Rear tyre for a robotic mower that climbs 70% grass banks.

The rim is a stiff plastic drum. From its inner end (z 0) to its outer end (z 58) the outside tapers from 144 to 142.6 mm in diameter; the outer end is an open edge about 2 mm thick. A hubcap 119 mm across begins at z 70. The wheel must roll at a radius of 85 mm to keep the mower level. The wheel arch leaves a radius of 90, and nothing may stand out past z 75.

Each tyre carries about 50 N on the bank and passes on up to 5 N m of drive. It also has to resist side forces when the mower crosses a slope. No air, no maintenance; owners should be able to change it without glue. It sees wet grass, soil, paving and sun. Two go on each mower: 100,000 a year.

Grip on wet grass comes from edges that dig in, so I use a solid natural rubber tyre with lugs, pressed and cured in a mould that parts at the middle of the tread.

Each half has ten lugs, about 3.7 mm high. The halves are offset by half a pitch, so a lug on one side meets the ground between two on the other, which evens out the rolling. Five sipes, 2.2 mm wide, fill each space between lugs and add edges for paving.

No glue means the tyre must hold itself. Its bore is 3 mm smaller in diameter than the rim, a stretch of about 2%. With soft rubber I estimate some 220 N of clamping. To pass on the 69 N that 5 N m puts on the rim's surface, it needs a friction coefficient of 0.31; a pull test on a tyre of this size, with a wet rim, should confirm it. Beyond the rim's open end the bore closes in to a 114 mm lip, which stops the tyre from walking inward and leads up to the hubcap.

The stretch also pushes the tread out by about 1.4 mm. A tyre moulded at 85 mm in radius would stand at about 86.4 mm on the rim, and the mower would not be level. So tread and lugs are both moulded 1.4 mm lower: the tyre measures about 83.6 mm in radius before it is fitted, and 85 mm on the rim. The rubber under the tread is about 9.5 mm thick.

CAD program (CadQuery, mm):

```python
"""Tyre, unstretched. z runs outward along the axle from the mower's middle; the rim's inner end, z 0 in the brief, is at 137."""

import math
import cadquery as cq

WHEEL_R = 85
FLANGE_Z = 137
STRETCH = 1.5  # the tyre's bore under the rim
GROWTH = 1.4  # the stretch pushes tread and lugs out by this much; WHEEL_R and TREAD_R hold on the rim
RIM_R, RIM_END, TREAD_R, TYRE_MIDDLE, TYRE_END, LUGS, SIPES = 72, 195, 81.5, 170, 207, 10, 5


def turned(profile):
    """A profile of (r, z, radius) revolved about z."""
    spots = [cq.Vector(c[0], c[1]) for c in profile]
    path = cq.Workplane("XZ").moveTo(spots[0].x, spots[0].y)
    for k in range(1, len(spots)):
        spot, radius = spots[k], profile[k][2] if len(profile[k]) > 2 else 0
        come, go = (spot - spots[k - 1]).normalized(), (spots[(k + 1) % len(spots)] - spot).normalized()
        leg = radius * math.tan(come.getAngle(go) / 2)
        start, end = spot - come * leg, spot + go * leg
        path = path.lineTo(start.x, start.y)
        if radius:
            path = path.tangentArcPoint((end.x, end.y), relative=False)
    return path.close().revolve(360, (0, 0, 0), (0, 1, 0))


def tread(r):
    """The tyre's section as moulded; on the rim it is r high in the middle."""
    r -= GROWTH
    return [(57, FLANGE_Z), (r - 1.5, FLANGE_Z, 7), (r, TYRE_MIDDLE, 150), (r - 1, 195, 14), (r - 12, TYRE_END - 1.5, 10), (60, TYRE_END), (57, TYRE_END)]


def around(body, angle):
    """One copy of the body per lug, the first turned by angle about z."""
    return cq.Workplane("XY").polarArray(0, angle, 360, LUGS).eachpoint(lambda loc: body.val().moved(loc))


step, mid = 360 / LUGS, TYRE_MIDDLE
tyre = turned(tread(TREAD_R))

# Lugs and sipes, staggered on the two halves
for turn, (a, b), (c, d) in ((0, (mid, TYRE_END - 3), (mid + 6, TYRE_END - 3.5)), (step / 2, (FLANGE_Z + 1, mid), (FLANGE_Z - 1, mid - 6))):
    lug = (
        cq.Workplane("XY", origin=(-GROWTH, 0, a))
        .polyline([(70, -9), (87, -3.5), (87, 3.5), (70, 9)])
        .close()
        .extrude(b - a)
        .intersect(turned(tread(WHEEL_R + 0.2)))
    )
    sipe = (
        cq.Workplane("XY")
        .box(38, 2.2, d - c, centered=(True, True, False))
        .translate((90, 0, c))
        .cut(turned(tread(TREAD_R - 2.2)))
    )
    tyre = tyre.union(around(lug, turn + step / 2))
    for j in range(SIPES):
        tyre = tyre.cut(around(sipe, turn + 4.4 * (j - SIPES // 2)))

tyre = tyre.cut(turned([(0, FLANGE_Z), (RIM_R - STRETCH, FLANGE_Z), (RIM_R - STRETCH - 0.7, RIM_END), (RIM_R - 3, RIM_END), (60, TYRE_END - 5), (0, TYRE_END - 5)]))

result = tyre
```
